A five-way connector sits on the side of a stepper and needs a cover that also backs it up when the cable is plugged in. Allow 20 N of push. Datum: the seam between stator and rear housing; x is measured from the motor's axis.

- Rear housing: side face at x −14. A window 15.4 mm wide runs from the seam 6.4 mm back, with a round flute of 1.8 mm diameter at x −12.3 on each edge, open toward the seam. The stator closes the window afterwards.
- Board: a tab 13.2 mm wide and 1 mm thick reaches x −18.3; its rear face is 4.4 mm behind the seam. Pin tails end 5.6 mm behind.
- Header: 13.3 mm wide, out to x −18.4, facing forward. Its 15 mm wide latch wall starts 1.3 mm ahead of the seam.

Indoor use, 1,000 a year, fitted by hand without tools.

With no tools allowed, the housing itself should hold the cover. Two legs slide into the window from the seam, each with a 1.4 mm bead in a flute, so the hood cannot be pulled off sideways. The stator then shuts it in.

It is a PA6 moulding with 0.7 mm side walls and 0.6 degrees of draft, 15.2 mm wide and reaching x −19.3. The core enters from the open mouth. That mouth ends 1 mm ahead of the seam, short of the header's latch wall. The rear wall starts 6.4 mm behind the seam and clears the pin tails by 0.8 mm.

Four ledges stand 0.1 mm behind the board's tab and take the plug's push, so the board bends no further than that gap. Each overlaps the tab by about 0.7 × 1.35 mm. The outer two stand in line with the header's pins, at x −16.3, and carry nearly all of the push: 20 N on two of them is 10.6 MPa, about a quarter of what moist PA6 bears before it yields.

The model, in CadQuery:

```python
"""Hood. z = 0 is its mouth."""

import cadquery as cq

FRAME = 28
REAR_COIL_ROOM = 6.4
BOARD_H = 3.4
BOARD_T = 1
HEADER_X = -16.3
HOOD_OUT, HOOD_W, HOOD_L, HOOD_WALL, HOOD_AHEAD = 19.3, 15.2, 8.2, 0.7, 1
HOOD_LEG, BEAD_AT, BEAD_D = 11.5, 12.3, 1.4
HOOD_PLAY = 0.2
LEDGES, LEDGE_W, LEDGE_PLAY = (HEADER_X, -13), 2, 0.1
HOOD_SIDE = -FRAME / 2 - HOOD_PLAY / 2
LEG_FRONT, LEG_BACK = -HOOD_AHEAD, -HOOD_AHEAD - REAR_COIL_ROOM
HOOD_DRAFT = 0.6


def hood_room():
    """The hollow of the hood, open to the front and to the motor."""
    outline = cq.Sketch().rect(HOOD_OUT / 2, HOOD_W - 2 * HOOD_WALL).vertices().fillet(0.25)
    return (
        cq.Workplane("XY", origin=(HOOD_WALL - HOOD_OUT + HOOD_OUT / 4, 0, 0))
        .workplane(invert=True)
        .placeSketch(outline)
        .extrude(-LEG_BACK, taper=HOOD_DRAFT)
    )


hood = (
    cq.Workplane("XY", origin=(-(HOOD_OUT + HOOD_LEG) / 2, 0, 0))
    .workplane(invert=True)
    .rect(HOOD_OUT - HOOD_LEG, HOOD_W)
    .extrude(-LEG_BACK, taper=HOOD_DRAFT)
)
beads = (
    cq.Workplane("XY", origin=(0, 0, LEG_FRONT))
    .workplane(invert=True)
    .pushPoints([(-BEAD_AT, HOOD_W / 2), (-BEAD_AT, -HOOD_W / 2)])
    .circle(BEAD_D / 2)
    .extrude(REAR_COIL_ROOM, taper=HOOD_DRAFT)
)
frame = cq.Workplane("XY", origin=(HOOD_SIDE, 0, LEG_FRONT)).box(
    FRAME, FRAME, HOOD_AHEAD, centered=(False, True, False)
)
hood = hood.union(beads).cut(frame).cut(hood_room())

# Four ledges stand behind the board's tab, and take the push of the plug.
ledges = (
    cq.Workplane("XY", origin=(0, 0, LEG_BACK))
    .pushPoints([(x, side * (HOOD_W - HOOD_WALL - LEDGE_W) / 2) for x in LEDGES for side in (1, -1)])
    .box(HOOD_WALL, LEDGE_W, REAR_COIL_ROOM - BOARD_H - BOARD_T - LEDGE_PLAY, centered=(True, True, False))
)
# the rear wall stands in a little
rear_wall = cq.Workplane("XY", origin=(0.2 - HOOD_OUT, 0, -HOOD_L)).box(
    HOOD_OUT + HOOD_SIDE - 0.2, HOOD_W - 0.4, HOOD_L + LEG_BACK, centered=(False, True, False)
)

result = hood.union(ledges).union(rear_wall)
```
